A barcode scanner has to ride under the side of a moving tray arm, and this part holds it there. The arm's side is a flat, upright cheek 12.7 mm thick. Behind it are two M5 threads, 80 mm apart and 7.9 mm above the arm's underside. The scanner is 110 x 38 x 32 mm and weighs 250 g, with two M5 threads in its top, 40 mm apart and 13 deep. Its top must be at least 20 mm below the arm's underside, and its centre line 35 to 45 mm out from the cheek. The arm speeds up and brakes sideways at up to 25 m/s² when it is empty. One arm in each cell has a scanner: 20 a year.

For 20 pieces a year a solid block beats a folded bracket: 76.2 x 38.1 mm flat bar in 6061-T6 is sawn to 120 mm and drilled in a jig. It weighs 0.93 kg, which the arm has to carry.

The stock size sets both distances. The 76.2 mm width puts the scanner's screws, in the middle, 38.1 mm from the cheek. The 38.1 mm height brings the underside 22 mm below the arm.

Two 5.5 mm holes run across the full width, 80 mm apart and 7.9 mm below the top. M5 x 100 screws pass through them and the cheek, and keep 11 mm in the arm's threads. Holes this long are drilled from both sides, so the drill wanders less. Two upright holes, 40 mm apart, take the scanner's screws and pass between the long ones.

The model, in OpenSCAD:

```openscad
// Scanner bar. z = 0 is the bar's underside, 22.2 below the arm's; the face at +y lies on the cheek.

$fn = 96;
eps = 0.01;

CLEAR_M5 = 5.5;  // ISO 273 clearance hole

ARM_FLOOR_T = 15.88;
FLOOR_SCREWS_X = [70, 150, 420, 760];
SCANNER_BAR = [120, 76.2, 38.1];

length = SCANNER_BAR[0];
width = SCANNER_BAR[1];
high = SCANNER_BAR[2];

floor_screws_span = FLOOR_SCREWS_X[1] - FLOOR_SCREWS_X[0];

// Through hole that enters at z = 0 and runs up.
module hole(d, depth) {
    translate([0, 0, -eps])
        cylinder(d = d, h = depth + 2 * eps);
}

difference() {
    translate([-length / 2, -width / 2, 0])
        cube([length, width, high]);

    for (x = [-1, 1] * floor_screws_span / 2)
        translate([x, -width / 2, high - ARM_FLOOR_T / 2])
            rotate([-90, 0, 0])
                hole(CLEAR_M5, width);

    for (x = [-20, 20])
        translate([x, 0, 0])
            hole(CLEAR_M5, high);
}
```
